- Lets liquid ice cream mix run from a hopper into the freezing barrel below, and air with it. One per machine, 200 a year.
- Datum: the hopper's floor, on the axis of the drain pipe.
- Drain pipe: 22 mm outside, 19 mm bore, upper end square-edged and flush with the floor, more than 100 mm deep.
- Mix stands up to 187 mm above the floor. The lid's underside is at 216 mm.
- Mix may enter only at a metered rate, near the floor; air must always have a free way in.
- Each serving takes about 100 g, at intervals of 25 s or more.
- Staff pull it out daily by hand, wash it and push it back. It mustn't leak past its seat.
- Food contact, with acid and alkaline cleaners.

Air and mix need separate ways in, so this is a standing tube: air enters at its open top, mix through one small hole near the floor. The top is at 200 mm, 13 mm above the highest mix and 16 mm under the lid.

The hole is 4 mm wide, 8 mm above the floor. From a full hopper it passes at most 0.6 × 12.6 mm² × √(2 × 9.81 × 0.179) = 14 mL/s. Cold mix is thicker and the flow falls with the level, so the size must be tried with real mix. What lies below the hole stays in the hopper.

The 22 mm body rests on the pipe's rim. An 18.7 mm spigot goes 25 mm into the bore, with a groove for a 16 × 2 O-ring, squeezed from 2 to 1.55 mm. It seals and grips, yet pulls out by hand. But the ring is 20 mm wide outside, and the pipe's square 19 mm mouth would shave it at each push, until it leaks. So the pipe's designer is asked for a 0.6 mm chamfer with smooth edges at the mouth, which opens it to 20.2 mm and leaves 0.9 mm of rim for the body to rest on.

Thick stainless 304 tube, turned, leaves a 12 mm bore that a brush can clean.

The part in FreeCAD (millimetres):

```python
"""Feed tube. Mix runs in through the side hole and air through the top."""

import FreeCAD as App
import Part
from FreeCAD import Vector

X = Vector(1, 0, 0)
Z = Vector(0, 0, 1)

FEED_TUBE = [(6, -25), (8.4, -25), (9.35, -23), (9.35, -16), (7.95, -16), (7.95, -13.2), (9.35, -13.2), (9.35, 0), (11, 0), (11, 199.5), (10.5, 200), (6, 200)]


def polygon(points):
    """A closed outline."""
    corners = [Vector(x, 0, z) for x, z in points]
    return Part.Face(Part.makePolygon(corners + corners[:1]))


def turned(profile):
    return polygon(profile).revolve(Vector(0, 0, 0), Z, 360)


tube = turned(FEED_TUBE)
side_hole = Part.makeCylinder(4 / 2, 12, Vector(0, 0, 8), X)

result = tube.cut(side_hole)
Part.show(result)
```
